Model builders hook a pushrod to this piece, which turns it into the swing of a servo shaft. The shaft has a 25-tooth spline, 5.9 mm across the tips and 5.4 mm across the roots, from z 0 to its end at z 3.5, and an M2.5 thread 5 mm deep for a 5 mm long screw with a head 5 mm wide and 1.6 mm high. Around its foot stands a fixed collar, 9 mm inside and 12.2 mm outside, up to z 0.6. Clevis pins of 1.6 mm pull with up to 55 N at 7.5 mm radius, in whichever direction the builder needs; nothing may stand above z 7.9, and 30,000 are needed a year.

A builder can't always choose where the shaft rests, so I use a round disc with pushrod holes on four sides. Each side has a straight row of three 1.7 mm holes at 3.5 mm pitch, the middle one at 7.5 mm radius. At 21 mm diameter, 1.4 mm of material remains outside the outer holes.

Acetal suits the moving clevis pin and moulds the spline directly. The disc is 1.6 mm thick, so 55 N on a 1.6 mm pin is 21 MPa. In the socket, 0.41 N m works out at about 8 MPa on the spline flanks.

The hub is 8.4 mm across, which turns inside the 9 mm collar with 0.3 mm to spare and leaves 1.2 mm of wall round the spline. A web of 0.8 mm lies over the shaft's end for the screw to clamp, with 4.2 mm of screw left in the thread. The head sits in a recess, level with a raised ring.

The part in CadQuery (millimetres):

```python
"""Horn."""

import math
import cadquery as cq

ROOT_R = 0.3
SPLINE_TEETH, SPLINE_D, SPLINE_ROOT_D, SPLINE_L = 25, 5.9, 5.4, 3.5  # Futaba 25T spline
SHAFT_TOP = 33.6
HORN_D, HORN_T, HORN_FACE_Z, HORN_ANGLE = 21, 1.6, 35.5, 41
HORN_HOLE_D, HORN_HOLE_R, HORN_HOLE_PITCH = 1.7, 7.5, 3.5
HORN_RING_D, HORN_RING_H, HORN_RECESS_D = 7, 0.5, 5.9
INDEX_R, INDEX_LINE, INDEX_DEPTH, TICKS, TICK_W, TICK_L = 4.6, 0.3, 0.25, 8, 0.5, 0.8
HORN_HUB_D, HORN_WEB, HORN_BORE, SPLINE_PLAY = 8.4, 0.8, 2.7, 0.02
HORN_Z = SHAFT_TOP - SPLINE_L


def polar(radius, angle):
    return (radius * math.cos(angle), radius * math.sin(angle))


def spline_outline(play=0.0, turn=0.0):
    """The 25 serrations of the output shaft, the first at the angle turn."""
    step = 2 * math.pi / SPLINE_TEETH
    corners = ((SPLINE_ROOT_D, -0.4), (SPLINE_D, -0.12), (SPLINE_D, 0.12), (SPLINE_ROOT_D, 0.4))
    points = [polar((d + play) / 2, math.radians(turn) + (k + share) * step) for k in range(SPLINE_TEETH) for d, share in corners]
    return cq.Workplane("XY").polyline(points).close()


face = HORN_FACE_Z - HORN_Z
horn = (
    cq.Workplane("XZ")
    .polyline([
        (0, 0),
        (HORN_HUB_D / 2 - 0.05, 0),
        (HORN_HUB_D / 2, face - HORN_T),
        (HORN_D / 2, face - HORN_T),
        (HORN_D / 2, face),
        (0, face),
    ])
    .close()
    .revolve(360, (0, 0, 0), (0, 1, 0))
)
horn = horn.edges("%CIRCLE").edges(cq.selectors.RadiusNthSelector(1)).fillet(2 * ROOT_R)
horn = horn.faces(">Z").edges().fillet(0.2)
horn = horn.faces("<Z").edges().fillet(0.2)

top = cq.Workplane("XY", origin=(0, 0, face))
horn = horn.union(top.circle(HORN_RING_D / 2).extrude(HORN_RING_H))

# Four straight rows of three holes, and the index ring with its ticks
horn = (
    horn
    .cut(top.rarray(2 * HORN_HOLE_R, HORN_HOLE_PITCH, 2, 3).circle(HORN_HOLE_D / 2).extrude(-HORN_T))
    .cut(top.rarray(HORN_HOLE_PITCH, 2 * HORN_HOLE_R, 3, 2).circle(HORN_HOLE_D / 2).extrude(-HORN_T))
    .cut(top.circle(INDEX_R + INDEX_LINE / 2).circle(INDEX_R - INDEX_LINE / 2).extrude(-INDEX_DEPTH))
    .cut(top.polarArray(INDEX_R - TICK_L / 2, 0, 360, TICKS).rect(TICK_L, TICK_W).extrude(-INDEX_DEPTH))
)

# Spline socket, web and recess for the screw
horn = (
    horn
    .cut(spline_outline(SPLINE_PLAY, 90 - HORN_ANGLE).extrude(SPLINE_L))
    .cut(cq.Workplane(obj=cq.Solid.makeCone(SPLINE_D / 2 + 0.15, SPLINE_ROOT_D / 2 - 0.05, 0.45)))
    .cut(cq.Workplane("XY").circle(HORN_BORE / 2).extrude(face))
    .cut(cq.Workplane("XY", origin=(0, 0, SPLINE_L + HORN_WEB)).circle(HORN_RECESS_D / 2).extrude(face))
)
horn = horn.faces(">Z").edges().fillet(0.15)

result = horn
```
